Please shape the padding of an office chair's headrest. It is glued to the front of a 12 mm board, about 314 × 160 mm, and must also cover the board's edges so they can't be felt. Take the board's rear face as datum.

Four tee nuts stand on the board's front, 24 mm either side of the centre and 30 mm above and below it. Their flanges are 19 mm across and 1.3 mm proud. A cloth cover 1 mm thick is glued over the padding, pulled round to the back and stapled there, so it needs a smooth way round the edge.

A head should settle in the middle and not roll off sideways. It leans with up to 200 N, for hours. The padding has no more than 60 mm in front of the datum at its middle, and 360 × 200 mm overall. 20,000 a year, indoors.

A head needs a soft surface curved two ways, so the padding is polyurethane foamed to shape in a closed mould, not cut from sheet. In the middle it reaches 51 mm from the datum, which leaves 39 mm of foam over the board. The surface is raised toward the sides, by about 4 mm, to keep the head central, and falls away toward the top and bottom edges.

Overall it is about 336 × 182 mm. It is widest 17 mm in front of the datum, then tucks in behind, so the cloth turns smoothly toward the staples. The mould parts on that widest line.

The back has a pocket that fits over the board. All round, it is 0.1 mm larger than the board at the bottom and 0.5 mm at the mouth, so the board slips in easily. Four shallow hollows, 24 mm across and 3 mm deep, clear the tee nuts' flanges.

The model, in CadQuery:

```python
"""Headrest foam."""

import math
import cadquery as cq

HEAD = dict(
    half=[(0, -93, 2000), (168, -87, 38), (170, -5, 280), (152, 70, 38), (0, 102, 450)],
    full=9,
    high=52,
    dish=10,
    arch=12,
    fall=0,
    holes=[(x, y) for x in (-24, 24) for y in (-30, 30)],
)
RIM_POINTS = 72
BOARD_T = 12
CLOTH = 1
BELLY = 17
BOARD_IN = 12


def outline(corners):
    """A face from corners (x, y, radius)."""
    points = [cq.Vector(x, y, 0) for x, y, _ in corners]
    face = cq.Face.makeFromWires(cq.Wire.makePolygon(points, close=True))
    for point, (_, _, radius) in zip(points, corners):
        corner = min(face.Vertices(), key=lambda v: (v.Center() - point).Length)
        face = face.fillet2D(radius, [corner])
    return face


def mirrored(half, inset):
    """The face of which half is the right side, drawn in by inset all round."""
    face = outline(half + [(-x, *rest) for x, *rest in reversed(half) if x])
    return cq.Face.makeFromWires(face.outerWire().offset2D(-inset)[0])


def dome(face, full, high, dish, arch, fall, belly):
    """A pillow on z = 0, as wide as face at the height belly and tucked in below it."""
    box = face.BoundingBox()
    middle = box.center
    half_x, half_y = box.xlen / 2, box.ylen / 2
    wire = face.outerWire()
    rim = [wire.positionAt(k / RIM_POINTS) - middle for k in range(RIM_POINTS)]

    def level(out, z, scale=1, rise=0):
        points = []
        for p in rim:
            u, v = scale * p.x / half_x, scale * p.y / half_y
            top = high + dish * u * u - arch * v * v - fall * min(v, 0) ** 2
            points.append(cq.Vector(middle.x + u * (half_x + out), middle.y + v * (half_y + out), z + (top - z) * rise))
        edge = cq.Edge.makeSpline(points, periodic=True, parameters=list(range(len(rim) + 1)))
        return cq.Wire.assembleEdges([edge])

    levels = [level(0, belly, s, math.sqrt(1 - s ** full)) for s in (math.cos(math.radians(a)) for a in range(0, 90, 6))]
    upper = cq.Solid.makeLoft(levels + [level(0, high, 0.01)])
    lower = cq.Solid.makeLoft([level(-0.4 * belly, 0), level(-0.11 * belly, 0.46 * belly), levels[0]])
    return cq.Workplane(obj=upper).union(cq.Workplane(obj=lower))


c = HEAD
pillow = dome(mirrored(c["half"], CLOTH), c["full"], c["high"] - CLOTH, c["dish"], c["arch"], c["fall"], BELLY)

board = cq.Solid.makeLoft(
    [
        mirrored(c["half"], BOARD_IN - play).outerWire().moved(cq.Location((0, 0, z)))
        for z, play in ((0, 0.5), (BOARD_T, 0.1))
    ],
    True,
)

cone = cq.Solid.makeCone(12, 10.5, 3)
recesses = (
    cq.Workplane("XY", origin=(0, 0, BOARD_T))
    .pushPoints(c["holes"])
    .eachpoint(lambda loc: cone.moved(loc), True)
)

result = pillow.cut(cq.Workplane(obj=board)).cut(recesses)
```
